Between a cast aluminium bracket and a motor's floating rear bearing goes a liner that keeps the bearing's fit from cold up to 110 °C, while the outer ring stays free to slide. From the liner's front end, the bracket's bore is 39 H6 and 13.5 mm deep, in a hub 45.4 mm outside, with a stiff cross wall starting at 13 mm; the bearing, 35 mm outside and 11 wide, lies from 1 to 12 mm, and a wave washer fills the last 1.5 mm and pushes with 75 N. The radial load is 85 N, the liner goes in from the front, and 6,000 a year are needed.

Seated straight in aluminium, the 35 mm ring would gain about 0.03 mm of play by 110 °C. A steel sleeve grows with the bearing, so I turn it from C45 tube and grind rim and bore true to each other.

Outside it is 39.07 h5, at least 0.043 mm tight in the bracket. Heat takes 39 × 9.5e-6 × 90 = 0.033 mm of that, and 0.010 mm holds it. The shrink fit squeezes the 2 mm wall, so the bore is ground to 35.03 mm and closes to a sliding fit on 35. Heat eases that squeeze, so by 110 °C the ring still gains about 0.01 mm of play, a third of what it would in bare aluminium.

The bracket's cross wall would pinch the sleeve's far end more than the rest. The last 4.5 mm of the outside therefore taper away by 0.5 mm on the radius, which also leads the sleeve into its bore. A chamfer at the front lets the bearing in.

The model, in build123d:

```python
"""Bearing sleeve, with its front end at z = 0.

REAR_BEARING_Z and REAR_HUB_Z count from the bracket's joint with the motor's housing, 8 mm ahead of that end.
"""

from build123d import *

LEAD_IN = 0.5
REAR_BEARING, REAR_BEARING_Z = (15, 35, 11), 9  # 6202
WAVE_WASHER = (28.5, 34.5, 0.4, 1.5)  # bore, outside, strip, fitted height
REAR_HUB_Z = 8
SLEEVE_SEAT_D, SLEEVE_SHRINK, SLEEVE_BORE = 39, 0.07, 35.03  # steel, for the floating ring; shrunk in, its bore closes to a sliding fit on 35
SLEEVE_TAPER = 4.5  # a long lead-in, which keeps the bracket's stiff wall from pinching the bore


def half_section(*points):
    """An outline of (radius, z) or (radius, z, corner radius) points, to revolve about Z."""
    with BuildSketch(Plane.XZ) as section:
        Polygon(*[p[:2] for p in points], align=None)
        for p in points:
            if len(p) > 2:
                fillet(section.vertices().sort_by_distance((p[0], p[1], 0))[0], p[2])
    return section.sketch


def bore_outline(d, length, edge=LEAD_IN):
    return [(d / 2 + edge, 0), (d / 2, edge), (d / 2, length - edge), (d / 2 + edge, length)]


REAR_SEAT_END = REAR_BEARING_Z + REAR_BEARING[2] + WAVE_WASHER[3]
SLEEVE_R, SLEEVE_L = (SLEEVE_SEAT_D + SLEEVE_SHRINK) / 2, REAR_SEAT_END - REAR_HUB_Z

bore = bore_outline(SLEEVE_BORE, SLEEVE_L)
with BuildPart() as part:
    revolve(half_section(*bore[:2], (SLEEVE_BORE / 2, SLEEVE_L), (SLEEVE_R - LEAD_IN, SLEEVE_L), (SLEEVE_R, SLEEVE_L - SLEEVE_TAPER), (SLEEVE_R, 0)), Axis.Z)

result = part.part
```
